- Brings a toy car's steering back to straight from either side.
- Datum: axis of a fixed post, 8.04 mm across at the seat and 7.85 mm at its top; the spring sits on it in a height of 3.97 mm between seat and cover.
- Steering rod: a block 8.2 mm wide at the seat's level and 8.1 mm at the cover's, 22 mm from the post, moving 3.5 mm each way across that line.
- Trim peg: 8.1 mm across at the seat's level and 8.0 mm at the cover's, 14.6 mm from the post, on the same line. It stays put while the rod moves, and the rod must come back in line with it without slack.
- Estimated drag at the rod: 0.33 N at centre, 0.45 N at full travel.
- The motor holds the rod at full travel with 0.94 N; the spring must not beat it.
- Thousands of strokes, dry.
- Needed: 200,000 a year.

The force has a narrow window: above 0.33 N at centre, yet between 0.45 and 0.94 N at full travel. That calls for a soft spring with preload. A hairpin torsion spring does it in one bent wire: both legs pinch the fixed peg and the rod's block, and whichever way the rod goes, it carries one leg along while the other stays.

I use 0.8 mm spring steel, 3.5 turns on a 9 mm mean diameter. The coil is 8.2 mm inside, free on the post, and 3.8 mm high. The legs are 24 mm long, 2 mm past the middle of the rod's block.

The rate is 206,000 x 0.8⁴ / (64 x 9 x 4.02) = 36.4 N mm/rad, with the legs' bending counted as 0.52 turn. The program draws the fitted shape; the spring is wound with its legs 18 degrees closer together, and so gives 0.52 N at the rod. Full travel adds 9 degrees and makes 0.78 N. The wire then sees about 370 MPa, low for spring steel.

At centre the preload, 11.4 N mm at the root of a 22 mm leg, bows each leg in by 0.07 mm at the trim peg. A straight leg would pass the peg by 0.05 to 0.06 mm, so the bowed legs touch it as well as the block.

The part in build123d (millimetres):

```python
"""Centring spring. A hairpin spring whose legs straddle the trim peg and the steering rod's block.

Drawn as fitted, with parallel legs; free, they stand 18 degrees closer together.
The origin lies on the post's axis, level with the middle of the lower leg's wire; the legs run toward -y.
"""

from build123d import *

WHEELBASE = 110
STEERING_ARM = 7.5
ROD_Y = WHEELBASE - STEERING_ARM
SPRING_Y = 124.5
SPRING_WIRE = 0.8
SPRING_R = 4.5
SPRING_TURNS = 3.5
SPRING_PITCH = 0.85
SPRING_LEG = SPRING_Y - ROD_Y + 2


def forward(y, x=0, z=0):
    return Plane((x, y, z), (-1, 0, 0), (0, 1, 0))


with BuildPart() as spring:
    with BuildLine() as path:
        coil = Helix(SPRING_PITCH, SPRING_TURNS * SPRING_PITCH, SPRING_R)
        Line((SPRING_R, -SPRING_LEG, 0), coil @ 0)
        Line(coil @ 1, coil @ 1 + Vector(0, -SPRING_LEG, 0))
    with BuildSketch(forward(-SPRING_LEG, SPRING_R)):
        Circle(SPRING_WIRE / 2)
    sweep(path=path.wire())

result = spring.part
```
